- Keeps the back of a 24 V circuit board from shorting to the anodised aluminium floor behind it, should the coating be scratched.
- Datum: the instrument's mounting edge for x, the frame's lower edge for height.
- The board lies 1.5 above the floor, its right edge 0.4 off the wall. Cover its back between heights 59 and 152.
- Board posts, Ø4.6, at (66, 147.5), (53, 119.5) and (66, 88.5).
- Right wall at x 71.8, but at 70.6 up to height 84.3. A screw boss juts out to x 67.0 between heights 115.1 and 119.7.
- Left wall at x 44.8 near the top, with a screw boss out to x 48.3 between heights 124.0 and 128.6. Below height 114.7, a bearing block and a moving carriage fill the room up to x 53.6, the carriage 0.3 off the floor.
- It must stay put when the board is taken out.
- Indoors; 1,000 a year.

The film has to insulate, lie flat and stay behind when the board is lifted. Self-adhesive PET, 0.2 mm thick, does this and leaves 1.3 mm for whatever stands out of the board's back. It is laser-cut, so the outline costs no tool.

The carriage passes 0.3 above the floor, and a film under it would leave only 0.1. So below height 115 the left edge steps in to x 55.2, 1.6 clear of the moving parts. Above, it widens to x 48.7.

On the right the edge follows the board's: x 70.2 up to height 84.7, sloping out to 71.4 at 86.7, and in to 66.6 round the screw boss, between heights 114.7 and 120.1. A plainer edge at x 70.0, and at 70.8 near the top, would leave a strip of the board's back bare, 1.4 wide between heights 87 and 114 and 0.6 wide above 121. Following the board leaves 0.4 to the wall and the boss, more than the 0.3 of play at the posts. The holes for the posts are Ø5.2, 0.3 a side, which is enough to lay the film by hand without it riding up a post and tilting the board. Outer corners are rounded to 1 mm or more, so they do not peel.

The part in FreeCAD (millimetres):

```python
"""Insulating film."""

import math

import FreeCAD as App
import Part
from FreeCAD import Vector

COVER_SCREWS = [(4.4, 123.5), (46, 157), (70.7, 157), (46, 126.3), (69.3, 117.4), (69.3, 53.4),
                (70.7, 14), (53.4, 14), (8.9, 9.5), (4.4, 56.7), (4.4, 36)]
ROOM_STEP = 48.3
ROOM_RIGHT = 71.8
SWITCH_WALL = 70.6
BOSS_R = 2.3
BOARD_GAP = 0.4
FILM_T = 0.2
MAIN_TOP = 152
MAIN_STEP = 116
MAIN_STRIP = 55.2
MAIN_SCREWS = [(66, 147.5), (53, 119.5), (66, 88.5), (66, 32)]


def outline(corners):
    """A closed face through corners (u, v) or (u, v, radius)."""
    points = [Vector(corner[0], corner[1], 0) for corner in corners]
    bends = []
    for i, (u, v, *radius) in enumerate(corners):
        point = points[i]
        if not radius:
            bends.append((point,))
            continue
        r = radius[0]
        back = (points[i - 1] - point).normalize()
        ahead = (points[(i + 1) % len(points)] - point).normalize()
        half = back.getAngle(ahead) / 2
        reach = r / math.tan(half)
        middle = point + (back + ahead).normalize() * (r / math.sin(half) - r)
        bends.append((point + back * reach, middle, point + ahead * reach))

    edges = []
    for i, bend in enumerate(bends):
        edges.append(Part.LineSegment(bends[i - 1][-1], bend[0]).toShape())
        if len(bend) == 3:
            edges.append(Part.Arc(*bend).toShape())
    return Part.Face(Part.Wire(edges))


# The right edge follows the board's, clear of the wall and the screw boss by BOARD_GAP
left, right, waist = ROOM_STEP + BOARD_GAP, ROOM_RIGHT - BOARD_GAP, COVER_SCREWS[4][0] - BOSS_R - BOARD_GAP
lower_right = SWITCH_WALL - BOARD_GAP
film = outline([(MAIN_STRIP, 59, 1), (lower_right, 59, 1), (lower_right, 84.7), (right, 86.7, 1.2),
                (right, 114.7, 1.2), (waist, 114.7, 2.6), (waist, 120.1, 2.6), (right, 120.1, 1.2),
                (right, MAIN_TOP, 1), (left, MAIN_TOP, 1), (left, MAIN_STEP - 1, 1),
                (MAIN_STRIP, MAIN_STEP - 1, 1)]).extrude(Vector(0, 0, FILM_T))
for x, y in MAIN_SCREWS[:3]:
    film = film.cut(Part.makeCylinder(BOSS_R + 0.3, FILM_T, Vector(x, y, 0)))

result = film
Part.show(result)
```
